Welding tools are clamped to a round post of 76 mm diameter on the end of a robot, and each tool needs at least 100 mm of its length. The post stands on an ISO 9409-1-100-6-M8 tool face: six M8 threads on a 100 mm circle, an 8 mm dowel on the same circle and a centring recess of 63 mm, 6 mm deep.

A torch bracket 10 mm thick, notched to 78 mm, lies against the post's foot and shares two of the six screws. A collar will cover the last 14 mm of the post's free end. A screw in the middle of the recess should stay within reach. The worst load is 68 kg centred 150 mm ahead of the tool face, in any direction. The post counts against that payload. We expect to build 150 a year.

Every gram here is taken from the payload, so I turn the post from aluminium 6061-T6 and make it hollow; it weighs about 1 kg. The load's moment is 68 × 9.81 × 0.15 = 100 Nm. A tube of 76 × 60 mm bears that with 4 MPa, so the 8 mm wall is there to withstand clamps.

The foot is a flange of 125 mm diameter and 14 mm thickness, with six 9 mm holes and one reamed for the dowel. A spigot 5 mm long centres it in the 6 mm recess and cannot touch bottom, so the flange seats on its face.

The post is 150 mm long. Between the bracket and the collar, 150 − 14 − 10 − 14 = 112 mm of the post stays free. The heads of the bracket's two M8 cap screws stand 8 mm above it, 5.5 mm from the post, so a clamp thicker than that has 112 − 8 = 104 mm, still more than the 100 mm a tool needs. A 50 mm bore through the foot leaves the middle screw open to a key from the front. Flange, spigot and tube are all round about one axis, so the lathe makes nearly the whole piece.

The part in CadQuery (millimetres):

```python
"""Tool mount."""

import math
import cadquery as cq

LEAD_IN = 1  # chamfers of seats
SLIP = 0.03
CLEAR = {3: 3.4, 4: 4.5, 5: 5.5, 6: 6.6, 8: 9, 10: 11, 12: 13.5, 16: 17.5}


def circle(d, count, start=0):
    """Places on a bolt circle."""
    angles = [math.radians(start + 360 * k / count) for k in range(count)]
    return [(d / 2 * math.cos(a), d / 2 * math.sin(a)) for a in angles]


FLANGE_D = 125
FLANGE_RECESS = (63, 6)
FLANGE_SCREWS = circle(100, 6, 30)
FLANGE_DOWEL = circle(100, 1)
MOUNT_L = 150
MOUNT_T = 14
MOUNT_TUBE = 76
MOUNT_BORE = 60
SPIGOT_D = FLANGE_RECESS[0] - 3 * SLIP
SPIGOT_L = FLANGE_RECESS[1] - 1
THROAT_D = 50
BORE_FLOOR = 20

flange = cq.Workplane("XY").circle(FLANGE_D / 2).extrude(MOUNT_T).edges("%CIRCLE").chamfer(LEAD_IN)
tube = cq.Workplane("XY").circle(MOUNT_TUBE / 2).extrude(MOUNT_L)
spigot = cq.Workplane("XY").circle(SPIGOT_D / 2).extrude(-SPIGOT_L)
throat = cq.Workplane("XY", origin=(0, 0, -SPIGOT_L)).circle(THROAT_D / 2).extrude(SPIGOT_L + MOUNT_L)
bore = cq.Workplane("XY", origin=(0, 0, BORE_FLOOR)).circle(MOUNT_BORE / 2).extrude(MOUNT_L - BORE_FLOOR)

body = flange.union(tube).union(spigot).cut(throat).cut(bore)

# both ends, then the step in the bore
body = body.edges("<Z or >Z").chamfer(LEAD_IN)
body = (
    body.edges("%CIRCLE")
    .filter(lambda e: abs(e.radius() - THROAT_D / 2) < 0.01 and abs(e.Center().z - BORE_FLOOR) < 0.01)
    .chamfer(LEAD_IN)
)

MOUNT_HOLES = cq.Workplane("XY").pushPoints(FLANGE_SCREWS).circle(CLEAR[8] / 2).extrude(MOUNT_T)
DOWEL_HOLE = cq.Workplane("XY").pushPoints(FLANGE_DOWEL).circle(8 / 2).extrude(MOUNT_T)

result = body.cut(MOUNT_HOLES).cut(DOWEL_HOLE)
```
